Please design the plate that closes the rear of a robot's spring balancer. In normal running it only keeps dirt out. When the rod's far end is unpinned for service, the piston lands on it with 19 kN of spring force, and the plate must hold that safely.

From the barrel's centre, angles from the horizontal:
- Barrel flange: 308 mm bore. Its rim reaches 196 mm at 69°, 189° and 309°, and only 173 mm opposite these, along arcs of 330 mm radius.
- Nine M10 threads at 179 mm radius: at those three angles and 20° to each side.
- Piston: 292 mm across. A nut on it, 46 mm across flats, and later a press tool up to 100 mm wide must pass through the middle.
- A cap, 208 mm across, covers that opening with four M10 screws at 86 mm radius, at 39° and every 90° on.

3,000 a year, painted.

It is a flat plate with an outline, so I laser-cut it from S355 and drill it in a jig. A casting would need a pattern and gain nothing.

The outline follows the flange: three lobes where the screws stand, drawn in between them. The 110 mm hole in the middle lets the press tool through, and the nut with it.

The thickness is 20 mm. In the worst case the piston bears only on the edge of that hole. The piston pushes the plate off the barrel, so the screws hold it, at 179 mm radius. For a ring held there, the stress is then about 1.95 × 19,000 / 20² = 93 MPa, just over a quarter of the steel's yield. Each of the nine screws takes 2.1 kN, little for an M10.

One danger remains. With the rod unpinned, these nine screws alone hold back springs that are still squeezed by over 200 mm, and a bare plate wouldn't say so. Whoever undoes them then is hit by plate and piston. So the plate gets a warning label of printed polyester, 80 x 40 mm, stuck on its rear face after painting: "Spring load 19 kN. Undo the rim screws only while a press holds the piston." It sits below the cap at 249°, midway between two lobes, with its long side along the rim. There 69 mm are free between cap and rim, and no screw head is in the way.

The same thickness gives the cap's four M10 screws full threads in the plate itself, so no nuts are needed where the piston comes close. The nine rim holes are 11 mm, with play for the cast flange.

The model, in OpenSCAD:

```openscad
// Rear plate.

$fn = 96;

LOBE_R = 196;
LOBE_FLAT = 173;
LOBE_ARC = 330;
LOBE_BOLT_R = 179;
LOBE_ANGLES = [69, 189, 309];
REAR_PLATE = 20;
CAP_BOLT_R = 86;
REAR_PLATE_HOLE = 110;  // admits the press tool
RIM_SCREW_CLEAR = 11;
CAP_SCREW = 10;
eps = 1;

function polar(r, angle) = [r * cos(angle), r * sin(angle)];

LOBE_BOLTS = [for (a = LOBE_ANGLES, k = [-1, 0, 1]) polar(LOBE_BOLT_R, a + k * 20)];
CAP_BOLTS = [for (k = [0 : 3]) polar(CAP_BOLT_R, 39 + 90 * k)];

// Outline of the balancer's rear flange and plate.
module lobes() {
    intersection() {
        circle(LOBE_R, $fn = 720);
        translate(polar(LOBE_ARC - LOBE_FLAT, LOBE_ANGLES[0])) circle(LOBE_ARC, $fn = 720);
        translate(polar(LOBE_ARC - LOBE_FLAT, LOBE_ANGLES[1])) circle(LOBE_ARC, $fn = 720);
        translate(polar(LOBE_ARC - LOBE_FLAT, LOBE_ANGLES[2])) circle(LOBE_ARC, $fn = 720);
    }
}

module holes(points, d) {
    for (p = points)
        translate([p[0], p[1], -eps])
            cylinder(h = REAR_PLATE + 2 * eps, d = d);
}

// After painting, the spring warning label, 80 x 40, is stuck on the +Z face at 249 degrees, between cap and rim
difference() {
    linear_extrude(REAR_PLATE) lobes();

    translate([0, 0, -eps])
        cylinder(h = REAR_PLATE + 2 * eps, d = REAR_PLATE_HOLE, $fn = 192);

    // rim screws
    holes(LOBE_BOLTS, RIM_SCREW_CLEAR);

    // cap screws, tapped
    holes(CAP_BOLTS, CAP_SCREW);
}
```
